A flight camera hangs between two upright metal plates whose inner faces are 21 mm apart. This piece lines the left plate. It must hold the camera's tilt and keep motor vibration out of the picture.

Measure from the pivot hole's centre on the plate's inner face, with distances back and up. The plate is 5 mm thick. The pivot hole is 6 mm across. A slot 5.2 mm wide, 16 mm between end centres, has those centres at 13 back, 7.4 up and at 5 back, 6.4 down.

Cameras are 19 or 20 mm wide. The narrow ones turn by hand through 0 to 45° on one M2 screw a side at the pivot, the others are fixed by two M2 screws a side at the slot's end centres. Expect rain and dust. 2,000 a year of this hand.

Friction and damping together point to silicone, compression moulded.

A 20 mm camera between faces 21 mm apart leaves 0.5 mm a side, so the flange on the inner face is 0.5 mm thick. Its edge has a 0.2 mm lead so that the camera slides in without peeling it.

A 19 mm camera would then hang loose. A cone 0.6 mm high round the pivot, 5.2 mm wide at its foot and 3 mm at its top, brings the gap between a pair down to 18.8 mm and grips it. A 20 mm camera that reaches over the pivot presses the cones flat, 0.6 mm a side. No screw head backs the boss then and the plate's hole is open behind it, so the boss gives outward, at most to 4.8 + 0.6 - 5 = 0.4 mm proud of the plate, and the empty screw hole has room for the bulge.

Three round bosses hold the insert in the plate: one of 6.4 mm in the pivot hole and two of 5.6 mm in the ends of the slot. Each is 0.4 mm over its opening, so it stays by its own squeeze. They are 4.8 and 4.4 mm long and end inside the 5 mm plate. The screw holes are 2.0 mm, close on an M2 screw.

CAD program (build123d, mm):

```python
"""Left camera insert. x runs back, y up and z outward from the plate's inner face; the pivot hole's centre is at (-74.5, 15, 0)."""

import math
from build123d import *

POST_X = 13
M2 = 2


def rounded(corners):
    """The closed wire through the corners, each rounded to its radius."""
    points, edges, spans = [Vector(*c[:2]) for c in corners], [], []
    for k, corner in enumerate(corners):
        point, radius = points[k], corner[2] if len(corner) > 2 else 0
        back, ahead = (points[k - 1] - point).normalized(), (points[(k + 1) % len(points)] - point).normalized()
        half = math.radians(back.get_angle(ahead)) / 2
        spans.append((point + back * (radius / math.tan(half)), point + ahead * (radius / math.tan(half))))
        if radius:
            edges.append(Edge.make_three_point_arc(spans[k][0], point + (back + ahead).normalized() * (radius / math.sin(half) - radius), spans[k][1]))
    return Wire(edges + [Edge.make_line(spans[k - 1][1], spans[k][0]) for k in range(len(spans))])


def profiles(outlines, plane=Plane.XY):
    with BuildSketch(plane) as sketch:
        add([Face(rounded(corners)) for corners in outlines])
    return sketch.sketch


def profile(corners, plane=Plane.XY):
    return profiles([corners], plane)


CAGE_T = 5
CAGE_X = POST_X - CAGE_T / 2
PIVOT, PIVOT_D = (-74.5, 15), 6  # one M2 screw a side of a 19 mm micro camera
TWIN_MIDDLE, TWIN_PITCH, TWIN_TILT, TWIN_D = (-65.5, 15.5), 16, 30, 5.2  # two M2 screws a side of a video unit's camera
TWINS = [(TWIN_MIDDLE[0] + way * TWIN_PITCH / 2 * math.sin(math.radians(TWIN_TILT)), TWIN_MIDDLE[1] + way * TWIN_PITCH / 2 * math.cos(math.radians(TWIN_TILT))) for way in (-1, 1)]
CAMERA_W = 20  # between the inserts' flanges, for a 20 mm camera
INSERT_T, INSERT_GRIP, INSERT_LEAD = CAGE_X - CAMERA_W / 2, 0.4, 0.2
BEAD_D, BEAD_TOP_D, BEAD_H = 5.2, 3, 0.6  # a low cone round each pivot closes the gap to 18.8 and grips a 19 mm camera
INSERT_OUTLINE = [(-79.5, 19, 2.5), (-75, 9, 6), (-70, 4, 3), (-65, 4.5, 3), (-56, 21.5, 3), (-66.5, 27, 4)]
PIVOT_BOSS, TWIN_BOSS = 4.8, 4.4
DOWN = (Align.CENTER, Align.CENTER, Align.MAX)


def holes(*patterns):
    """A sketch of round holes; each pattern is a diameter and its places."""
    with BuildSketch() as sketch:
        for d, places in patterns:
            with Locations(*places):
                Circle(d / 2)
    return sketch.sketch


with BuildPart() as insert:
    extrude(profile(INSERT_OUTLINE), amount=-INSERT_T)
    chamfer(insert.faces().sort_by(Axis.Z)[0].edges(), INSERT_LEAD)
    with Locations((*PIVOT, -INSERT_T)):
        Cone(BEAD_TOP_D / 2, BEAD_D / 2, BEAD_H, align=DOWN)
    extrude(holes((PIVOT_D + INSERT_GRIP, [PIVOT])), amount=PIVOT_BOSS)
    extrude(holes((TWIN_D + INSERT_GRIP, TWINS)), amount=TWIN_BOSS)
    extrude(holes((M2, [PIVOT, *TWINS])), amount=CAGE_T, both=True, mode=Mode.SUBTRACT)

result = insert.part
```
